- Job: bring current to the faces of piezo rings in a 60 kHz ultrasonic transducer. One lies on each side of every ring, five per transducer, 750 a year.
- Rings: Ø12 outside, Ø5.2 inside, 2.3 thick, with silvered faces. The whole ring face must be pressed evenly.
- Through the middle runs a bolt in an insulating sleeve of Ø5.1.
- The stack is clamped between two metal masses of Ø16.
- Room for each electrode in the stack's length: at most 0.25.
- A thin flexible lead is soldered to each one, carrying 0.2 A. Neighbouring electrodes have opposite polarity.
- The joint shakes with the stack for years, in dry air.

Each electrode is a flat washer with a tab, photo-etched from 0.2 mm beryllium copper foil. Etching leaves no burr to press on the brittle rings, and none of the toxic beryllium fume that a laser would raise. Beryllium copper conducts well and resists fatigue, which plain soft copper does less well on a part that shakes at 60 kHz.

The washer has the ring's own sizes, Ø12 and Ø5.2, so the full ceramic face is pressed and the sleeve centres it.

The tab is 2 mm wide and ends 9 mm from the axis, 3 mm outside the rings and 1 mm beyond the masses. That is just enough to solder to, and a longer tab would whip more. Its section of 0.4 mm² carries 0.2 A at only 0.5 A/mm². As the bore is round, every second one can be turned about the bolt on assembly to part the two polarities; one shape serves all five places.

The model, in CadQuery:

```python
"""Electrode."""

import cadquery as cq

STACK_D = 12
ELECTRODE_T = 0.2


def make_electrode():
    return (
        cq.Workplane("XY")
        .circle(STACK_D / 2)
        .extrude(ELECTRODE_T)
        .union(cq.Workplane("XY").box(9, 2, ELECTRODE_T, centered=(False, True, False)))
        .cut(cq.Workplane("XY").circle(5.2 / 2).extrude(ELECTRODE_T))
    )


result = make_electrode()
```
